Three of these carry a measuring machine's truss on its table top. We need three in all.

Datum: the centre of the M8 table hole, at the table's surface; x across, y toward the machine's centre, z up. The side faces lie at x = ±22.2, and both carry the same neighbours:

- A beam seat, 57 long in y (±28.5) and 31.75 high from the table. It has one M6 screw at y 16.7 and a 5 mm dowel at y −20.3, both at z 15.9.
- A boss with a 40 mm flange and a 12 mm spigot, 4 long, centred at y 0.4, z 56.5. Its three M4 screws reach 6 mm in, at (y, z) = (4.0, 71.6), (11.7, 45.8) and (−14.5, 52.1).

Each boss brings up to 120 N from a diagonal, push or pull. The M8 bolt must go in from above with the sides fitted. Dry laboratory.

The loads are small, so the neighbours' faces and screw access shape this block. I mill it from 6061-T6, 44.4 x 57 x 79 mm: as long as the beam seats, and 2.5 mm higher than the boss flanges.

The lowest 32 mm stay solid. That backs the full height of the beam seats and gives their M6 screws 14 mm of thread from each side. Above, a pocket open at the top lets the M8 bolt and its washer drop in. Its 8.5 mm corners admit a stout cutter for the 47 mm depth.

The walls left are 6.35 mm thick, enough for the 6 mm that the M4 screws reach in. The spigot bore and the dowel hole each run through from side to side in one pass, so opposite bosses and seats line up.

CAD program (OpenSCAD, mm):

```openscad
// Foot block.

$fn = 96;
eps = 0.01;

POINT = 0.5 / tan(59);  // height of a drill's point per diameter
LEAD_IN = 0.3;
M4 = 4;
M6 = 6;
M6_PITCH = 1;
M6_TAP_DRILL = 5;
M8_CLEARANCE = 9;
WEB = 31.75;
DIAGONAL_LEAN = 13.5;
DOWEL_FIT = 5.03;

FOOT_W = 44.4;
FOOT_D = 57;
FOOT_H = 79;
FOOT_WALL = 6.35;
FOOT_FLOOR = 32;
FOOT_CORNER = 8.5;

// Places on the side faces, as [y, z]
BOSS_AT = [0.41491, 56.49564];
BOSS_PILOT_D = 12;
BOSS_PCD = 31;
BOSS_SCREWS = [60, 180, 300];  // from the diagonal's downward lean
FOOT_WEDGE_AT = [-11.25953, WEB / 2];
WEDGE_SCREW = -28;  // toward -y from the wedge's bolt
WEDGE_DOWEL = 9;


// Puts a hole that runs along +z into a side face, heading inward.
module on_foot(at, side = 1) {
    translate([side * FOOT_W / 2, at[0], at[1]])
        rotate([0, -90 * side, 0])
            children();
}

module drilled(d, depth) {
    translate([0, 0, -eps])
        cylinder(d = d, h = depth + 2 * eps);
}

// Blind thread, with its tap drill's run-out and point
module tapped(d, core, pitch, depth) {
    bottom = depth + 3 * pitch;
    rotate_extrude()
        polygon([
            [0, -eps],
            [d / 2, -eps],
            [d / 2, depth],
            [core / 2, depth],
            [core / 2, bottom],
            [0, bottom + POINT * core]
        ]);
}

// Through hole with a lead-in where it enters
module reamed(d, depth) {
    rotate_extrude()
        polygon([
            [0, -eps],
            [d / 2 + LEAD_IN + eps, -eps],
            [d / 2, LEAD_IN],
            [d / 2, depth + eps],
            [0, depth + eps]
        ]);
}

module foot_side_holes(side) {
    for (a = BOSS_SCREWS) {
        angle = a + 270 - DIAGONAL_LEAN;
        on_foot(BOSS_AT + BOSS_PCD / 2 * [cos(angle), sin(angle)], side)
            drilled(M4, FOOT_WALL + 6);
    }
    on_foot(FOOT_WEDGE_AT - [WEDGE_SCREW, 0], side)
        tapped(M6, M6_TAP_DRILL, M6_PITCH, 14);
}

module pocket() {
    translate([0, 0, FOOT_FLOOR])
        linear_extrude(FOOT_H - FOOT_FLOOR + eps)
            offset(r = FOOT_CORNER)
                square([
                    FOOT_W - 2 * FOOT_WALL - 2 * FOOT_CORNER,
                    FOOT_D - 2 * FOOT_WALL - 2 * FOOT_CORNER
                ], center = true);
}

module foot_block() {
    difference() {
        translate([-FOOT_W / 2, -FOOT_D / 2, 0])
            cube([FOOT_W, FOOT_D, FOOT_H]);
        pocket();
        for (side = [1, -1])
            foot_side_holes(side);
        // pilot hole
        on_foot(BOSS_AT)
            reamed(BOSS_PILOT_D, FOOT_W);
        // dowel hole
        on_foot(FOOT_WEDGE_AT - [WEDGE_DOWEL, 0])
            reamed(DOWEL_FIT, FOOT_W);
        // bolt hole
        drilled(M8_CLEARANCE, FOOT_FLOOR);
    }
}

foot_block();
```
